- Body of the drive that swings a robot's arm at the shoulder: 45 N m rated, 145 N m at the peak.
- z = 0 is its mounting face. It meets an 8 mm plate with eight M4 clearance holes on a 78 mm circle.
- From the front it holds a bearing of 66 mm diameter and 8 mm width from z = −4, then a ring gear of 66 mm from −12 to −32. The gear has twelve 3 mm dowels on a 60.5 mm circle at its back.
- A plate with the rotor's bearings must sit directly behind the gear.
- The stator is 72 mm across, its iron 18 mm long from z = −38.5. The winding stands out 3 mm at each end.
- A round driver board of 76 mm lies from z = −61.4 to −63. Three ears on its rim take M2 screws on a 79 mm circle. The cover behind it is held by three M3 screws on an 82 mm circle.
- The motor's heat has to leave through this part.
- A roof plate lies 45 mm above the axis.
- 600 a year.

Bearing, gear and stator must share one axis, so they share one turned body. It is 7075 tube, 88 mm across and 63 mm long, which stays 1 mm under the roof plate.

A rib 3 mm thick divides gear from motor. The gear goes in from the front and lies on it; the stator goes in from the back. The rib also seats the rotor's bearing plate, and has 3.2 mm holes in which the dowels are bedded.

The gear is bonded in its bore. At 145 N m the bond carries 145 / 0.033 = 4.4 kN on 4,150 mm², about 1 MPa.

Eight grooves, 3 mm wide and 3.5 mm deep, give the heat more surface. They lie between z = −14 and −48.5, because the screw holes at either end would break into them.

In front, a 68 mm thread takes the ring that clamps the bearing. At the back, pockets take the board's three ears, and three of the six M3 threads take the cover. The other three stay empty, as nothing is fixed behind the cover at the shoulder.

The part in build123d (millimetres):

```python
"""Medium housing."""

import math
from collections import namedtuple
from functools import cache
from types import SimpleNamespace as Sizes
from build123d import *

LEAD = 0.4  # lead-in chamfer
PITCH = {2: 0.4, 2.5: 0.45, 3: 0.5, 4: 0.7, 5: 0.8, 6: 1, 8: 1.25}
POTTED = 0.2  # a drilled hole is so much over a dowel that is set in retaining compound
Bolts = namedtuple("Bolts", "m count circle")


class Module(Sizes):
    """A size of joint module, and the stations along its axis. It shares driver, encoders and cover with its core, and the motor unless it has a stator of its own."""

    def __init__(self, core=None, **sizes):
        super().__init__(**{**(vars(core) if core else {}), **sizes})
        self.core = core.core if core else self
        self.wound = self if "stator" in sizes else core.wound  # whose motor it has
        self.stout = self.stator[1] > self.core.stator[1]  # such a stator goes in from the front, and its end turns lie inside the rib
        self.plate_rim = THIN_RIM if self.stout else PLATE_RIM
        self.face = self.plate + 1  # the output's face, clear of the link that holds the housing
        self.collar, self.lock = self.sunk - 0.3, self.sunk - self.seal[2]
        self.gears = self.lock - self.bearing[2]
        self.tube_seat = self.gears + self.core.bearing[2]
        self.wall = self.gears - self.gear_length
        self.rib = self.wall - RIB
        self.motor = (self.wall - self.plate_rim if self.stout else self.rib) - COIL_GAPS[0] - self.turns
        self.disc = self.wall - 2 * self.rotor_bearing[2] - 3 - self.spread
        self.rotor_seat = self.motor - (self.stator[2] + self.rotor[2]) / 2
        self.board = self.motor - self.stator[2] - self.turns - COIL_GAPS[1]
        self.encoder = self.board + 5.4
        self.rear = self.board - BOARD
        self.back = self.rear - self.cover
        self.gear_d, self.thread, self.board_d = (self.core if self.sunk else self).bearing[1], self.bearing[1] + 2, self.core.stator[1] + 4
        self.rim = self.keys.circle - self.keys.m - 1.8  # the bearing plate's seat, and the bore behind it
        self.throat = self.stator[0] if self.stout else min(self.rim - 4, self.stator[1] - 6)
        self.magnet = (self.rotor[0] - 4, self.rotor[0] + 2, round(self.rotor_seat - 1 - self.board - RING_GAPS[0], 1))
        self.tube_magnet = (self.tube[1], self.tube[1] + 6, 3)
        self.ears = Bolts(2, 3, self.board_d + 3)
        self.clamp = Bolts(3, 12, self.nose[0] - 8)  # the lock ring's screws on a flanged housing


BOARD = 1.6
FIN_GAP = 3
FIN_PITCH = 4.5
FLAT_COVER = 7.5
UPRIGHT_COVER = 5
RIB, PLATE_RIM, THIN_RIM, COIL_GAPS, CLAMP_GAP, EAR_R, EAR_START = 3, 2, 1.5, (0.5, 1.9), 0.1, 2.5, 15
RING_GAPS = (2.4, 1.5)
THREE_ROWS = (0.16, 0.24, 0.6)
FOUR_ROWS = (0.14, 0.14, 0.2, 0.52)
SMALL = Module(name="Small", d=66, flange=66, sunk=0, plate=5, nose=(51, 3), bearing=(40, 51, 5), seal=(42, 48, 4), gear_length=20, rows=FOUR_ROWS, ring=40, web=4, stator=(37, 50, 12), turns=2.5,
               rotor=(30, 36, 12), rotor_bearing=(15, 24, 5), spread=0, tube=(8, 10), mount=Bolts(3, 6, 59.5), out=Bolts(4, 6, 33), carrier=Bolts(2.5, 3, 17.5), drive=Bolts(5, 3, 30),
               keys=Bolts(2.5, 12, 45.5), lid=Bolts(3, 3, 59.5), pilot=(25, 2), pin=3, tap=8, cover=FLAT_COVER, sockets=33)
MEDIUM = Module(name="Medium", d=88, flange=88, sunk=0, plate=8, nose=(66, 4), bearing=(50, 66, 8), seal=(55, 62, 4), gear_length=20, rows=THREE_ROWS, ring=54, web=5, stator=(55, 72, 18), turns=3,
                rotor=(40, 54, 18), rotor_bearing=(20, 32, 7), spread=0, tube=(11, 13), mount=Bolts(4, 8, 78), out=Bolts(4, 8, 45), carrier=Bolts(4, 3, 24), drive=Bolts(5, 4, 40),
                keys=Bolts(3, 12, 60.5), lid=Bolts(3, 3, 82), pilot=(35, 3), pin=5, tap=11, cover=UPRIGHT_COVER, sockets=24)
LARGE = Module(name="Large", d=112, flange=138, sunk=8, plate=8, nose=(112, 0.5), spigot=1.2, bearing=(80, 96, 8), seal=(85, 92, 4), gear_length=20, rows=THREE_ROWS, ring=84, web=5, stator=(74, 96, 18), turns=3,
               rotor=(40, 73, 18), rotor_bearing=(20, 32, 7), spread=0, tube=(11, 13), mount=Bolts(5, 8, 125), out=Bolts(6, 8, 70), carrier=Bolts(5, 3, 36), drive=Bolts(6, 4, 66),
               keys=Bolts(3, 16, 90.5), lid=Bolts(3, 3, 106), pilot=(50, 3), pin=6, tap=9, cover=FLAT_COVER, sockets=50)
ARM = Module(SMALL, name="Arm", d=80, flange=80, nose=MEDIUM.nose, bearing=MEDIUM.bearing, seal=MEDIUM.seal, ring=54, mount=Bolts(3, 8, 74), out=Bolts(4, 8, 42),
             carrier=Bolts(4, 3, 22), drive=MEDIUM.drive, keys=Bolts(3, 8, 60.5), pilot=(32, 2), gear_length=17, rows=THREE_ROWS, stator=(40, 53, 16.5), rotor=(30, 39, 16.5))
HIP = Module(MEDIUM, name="Hip", d=100, flange=100, nose=(80, 4), bearing=(50, 80, 13), seal=(60, 68, 4), ring=60, mount=Bolts(4, 8, 91), out=Bolts(5, 6, 51),
             keys=Bolts(3, 16, 67), pin=6, tap=10.5)
ROLL = Module(HIP, name="Hip roll", gear_length=26, stator=(55, 72, 36), rotor=(40, 54, 36), spread=9, keys=Bolts(4, 16, 68))  # wider gears and a longer motor, for standing on one leg
KNEE = Module(LARGE, name="Knee", nose=(114, 0.5), spigot=0, bearing=(70, 100, 13), seal=(78, 90, 2.5), out=Bolts(6, 8, 59), carrier=Bolts(5, 3, 32), drive=Bolts(6, 4, 58), pilot=(44, 3))
Z = Vector(0, 0, 1)


def polar(r, angle):
    return r * math.cos(math.radians(angle)), r * math.sin(math.radians(angle))


def circle_of(bolts, start=None):
    """The places on a bolt circle; they straddle the x axis unless a start angle is given."""
    return [polar(bolts.circle / 2, (180 / bolts.count if start is None else start) + 360 * k / bolts.count) for k in range(bolts.count)]


def half_section(outside, inside=(), lead=LEAD):
    """The half section of a turned piece, its outer corners chamfered. Both lists run z, diameter, z, diameter, ..., z from the top down."""
    def stairs(steps):
        return [(steps[k] / 2, z) for k in range(1, len(steps), 2) for z in (steps[k - 1], steps[k + 1])]

    corners = [Vector(p) for p in stairs(outside) + stairs(inside or (outside[0], 0, outside[-1]))[::-1]]
    points = []
    for a, b, c in zip(corners[-1:] + corners, corners, corners[1:] + corners[:1]):
        size = min(lead, (a - b).length * 0.4, (c - b).length * 0.4)
        outer = lead and b.X > 0 and (b - a).cross(c - b).Z < 0
        points += [b + (a - b).normalized() * size, b + (c - b).normalized() * size] if outer else [b]
    return Plane.XZ * Face(Wire.make_polygon(points))


@cache
def cutter(*points):
    """The room that a hole takes: (diameter, depth) from its mouth down."""
    outline = [(0, 0), *((d / 2, -depth) for d, depth in points), (0, -points[-1][1])]
    return Solid.revolve(Plane.XZ * Face(Wire.make_polygon(outline)), 360, Axis.Z)


def plain(d, depth):
    return cutter((d, 0), (d, depth))


def tapped(m, depth):
    """A blind thread, with the tap drill two pitches deeper."""
    return cutter((m, 0), (m, depth), (m - PITCH[m], depth), (m - PITCH[m], depth + 2 * PITCH[m]))


def holes(tool, place, spots=((0, 0),)):
    return [place * Pos(*spot) * tool for spot in spots]


def lozenge(a, b):
    """Two circles (u, v, r) and the tangents between them."""
    angle, open_by = math.degrees(math.atan2(b[1] - a[1], b[0] - a[0])), math.degrees(math.acos((a[2] - b[2]) / math.dist(a[:2], b[:2])))
    on = lambda c, turn: Vector(c[:2]) + Vector(polar(c[2], angle + turn))
    return Face(Wire([Edge.make_three_point_arc(on(b, -open_by), on(b, 0), on(b, open_by)), Edge.make_line(on(b, open_by), on(a, open_by)),
                      Edge.make_three_point_arc(on(a, open_by), on(a, 180), on(a, -open_by)), Edge.make_line(on(a, -open_by), on(b, -open_by))]))


def along_z(face, z0, z1):
    """An outline in x and y, extruded."""
    return Solid.extrude(Pos(0, 0, z0) * face.face(), Z * (z1 - z0))


def rear_bolts(m):
    """Where a bracket or a cap is screwed to the back of a module."""
    return circle_of(SMALL.mount, 0) if m.core is SMALL else circle_of(m.lid, 90)[m.core is LARGE:]


def board_ears(m, more=0):
    """The outlines of the ears by which the driver is screwed into the housing, as seen from the back."""
    return [lozenge((0.8 * x, 0.8 * y, EAR_R + more), (x, y, EAR_R + more)) for x, y in circle_of(m.ears, EAR_START)]


m = MEDIUM

first, step = -12 if m.core is SMALL else -14, m.wall - 8.5
end = m.rear + 12 if m.d == m.core.d else step + 3
fins = [first - FIN_PITCH * k for k in range(int((first - end + FIN_PITCH - FIN_GAP) / FIN_PITCH))]
if m.sunk:
    top = m.lock + m.spigot - CLAMP_GAP
    outside, mouth = (top, m.nose[0], 0, m.flange, -m.plate, m.d, m.rear), (top, m.bearing[1], m.gears - 0.5) if m is KNEE else (top,)
else:
    outside, mouth = (0, m.d, m.rear) if m is m.core else (0, m.d, step, m.core.d, m.rear), (0, m.thread, m.lock - 1.6)
motor_room = (m.stator[1], m.motor - m.stator[2], m.core.stator[1]) if m.stout else (m.throat, m.rib, m.stator[1] - 1.6, m.motor, m.stator[1])
with BuildPart() as piece:
    revolve(half_section(outside, (*mouth, m.gear_d, m.wall, m.rim, m.wall - m.plate_rim, *motor_room, m.board, m.board_d, m.rear)), Axis.Z)
    with BuildSketch(Plane.XZ):
        with Locations(*[(m.d / 2, z) for z in fins]):  # cooling grooves
            Rectangle(7, FIN_GAP, align=(Align.CENTER, Align.MAX))
        if not m.sunk:
            with Locations((m.thread / 2 + 0.2, m.lock)):  # the thread's relief
                Rectangle(2, 1.6, align=(Align.MAX, Align.MAX))
    revolve(axis=Axis.Z, mode=Mode.SUBTRACT)
    add(holes(plain(m.mount.m, m.plate) if m.sunk else tapped(m.mount.m, 2.5 * m.mount.m), Pos(), circle_of(m.mount)), mode=Mode.SUBTRACT)
    if m.sunk:
        add(holes(tapped(m.clamp.m, 8), Pos(0, 0, top), circle_of(m.clamp)), mode=Mode.SUBTRACT)
    add(holes(plain(m.keys.m + POTTED, RIB + 0.5 if m in (ARM, ROLL) else RIB), Pos(0, 0, m.wall), circle_of(m.keys)), mode=Mode.SUBTRACT)
    rear = Pos(0, 0, m.rear) * Rot(0, 180, 0)
    add(holes(tapped(m.lid.m, 7.5), rear, circle_of(m.lid, -90) + rear_bolts(m)), mode=Mode.SUBTRACT)
    add([rear * along_z(pocket, -BOARD, 0) for pocket in board_ears(m, 0.5)], mode=Mode.SUBTRACT)
    add(holes(tapped(m.ears.m, 5.5), rear * Pos(0, 0, -BOARD), circle_of(m.ears, EAR_START)), mode=Mode.SUBTRACT)

result = piece.part
```
